A thumb presses this part hundreds of times a shift to work the plunger of a pipette, usually with up to 22 N and at worst with 50 N. It is fixed for good to the upper end of a plastic tube, Ø10.2 outside and Ø8 inside, whose outer edge is rounded by 0.2 mm there and whose bore has a ring groove 0.2 mm deep between 3.4 and 4.1 mm below the end, with flanks that slope out to 3 and 5 mm. The tube moves down 19.9 mm toward a Ø27 collar that lies 20 mm below that end, so outside the tube nothing may hang lower than the end itself. The pipette is autoclaved at 121 °C without glue; 20,000 are needed a year.

With glue ruled out, the button holds by its own shape. A spigot 6 mm long presses into the tube with 0.04 mm a side, and its ring bead snaps into the groove. PP suits this: it gives enough for the bead to pass, and it stands 121 °C. It is injection moulded, with two side slides round the spigot so that the bead needn't be stripped.

The thumb gets a domed top, Ø17 and 6.7 mm high, with rounded edges. Its load goes straight down onto the tube's end: 50 N on about 24 mm² is 2 MPa, and the bead carries none of it. The rim's underside starts 1 mm above the tube's end and rises outward, so it stays off the collar at full travel.

A core from below hollows the spigot and the head, leaving a spigot wall of about 1.5 mm and a top 2 mm thick. The rim round the hollow stays about 5 mm thick, so it may show sink marks.

The model, in FreeCAD:

```python
"""Button."""

import math

import FreeCAD as App
import Part
from FreeCAD import Vector

DRAFT = 0.009  # half a degree, on the spigot's outside
HEIGHT, BUTTON_R, BUTTON_Z, STEM_R = 248, 8.5, 241.3, 5.1
STEM_BORE_R, SPIGOT_L, SPIGOT_BEAD = 4, 6, 0.2
FILLET_R = 0.8


def beaded(r, top):
    """Corners of the spigot's outside with its ring bead, from the top down."""
    return [(r - DRAFT * down + bead, top - down) for down, bead in ((0, 0), (3, 0), (3.4, SPIGOT_BEAD), (4.1, SPIGOT_BEAD), (5, 0))]


def rounded(before, corner, after, r):
    """Start, middle and end of the arc that rounds a corner between two lines."""
    a = (before - corner).normalize()
    b = (after - corner).normalize()
    bisector = (a + b).normalize()
    half = a.getAngle(bisector)
    setback = r / math.tan(half)
    middle = corner + bisector * (r / math.sin(half) - r)
    return corner + a * setback, middle, corner + b * setback


top, plug = HEIGHT - BUTTON_Z, STEM_BORE_R + 0.04
rim = Vector(BUTTON_R - 0.05, 0, 4.6)
skirt = Vector(BUTTON_R, 0, 1.8)
neck = Vector(STEM_R + 0.2, 0, 1)
shoulder = Vector(STEM_R, 0, 0)

# the domed top is level at the axis and runs out to the rim
drop = top - rim.z
dome_r = (rim.x**2 + drop**2) / (2 * drop)
dome_centre = Vector(0, 0, top - dome_r)

# rounding between the dome and the side wall
wall = (rim - skirt).normalize()
inward = Vector(-wall.z, 0, wall.x)
start = skirt + inward * FILLET_R
offset = start - dome_centre
along = offset.dot(wall)
rise = -along + math.sqrt(along**2 - offset.dot(offset) + (dome_r - FILLET_R)**2)
rim_centre = start + wall * rise
outward = (rim_centre - dome_centre).normalize()
on_dome = dome_centre + outward * dome_r
on_wall = rim_centre - inward * FILLET_R
rim_middle = rim_centre + (outward - inward).normalize() * FILLET_R
dome_middle = dome_centre + (outward + Vector(0, 0, 1)).normalize() * dome_r

skirt_arc = rounded(rim, skirt, neck, FILLET_R)
neck_arc = rounded(skirt, neck, shoulder, FILLET_R)

corners = [*beaded(plug, 0),
           (plug - 0.35, -SPIGOT_L), (2.6, -SPIGOT_L), (2.4, top - 2), (0, top - 2), (0, top)]
lower = Part.makePolygon([neck_arc[2], shoulder] + [Vector(x, 0, z) for x, z in corners])

section = Part.Wire([
    Part.Arc(Vector(0, 0, top), dome_middle, on_dome).toShape(),
    Part.Arc(on_dome, rim_middle, on_wall).toShape(),
    Part.LineSegment(on_wall, skirt_arc[0]).toShape(),
    Part.Arc(*skirt_arc).toShape(),
    Part.LineSegment(skirt_arc[2], neck_arc[0]).toShape(),
    Part.Arc(*neck_arc).toShape(),
    *lower.Edges,
])
button = Part.Face(section).revolve(Vector(0, 0, 0), Vector(0, 0, 1), 360)

result = Part.Solid(button.Shells[0])
Part.show(result)
```
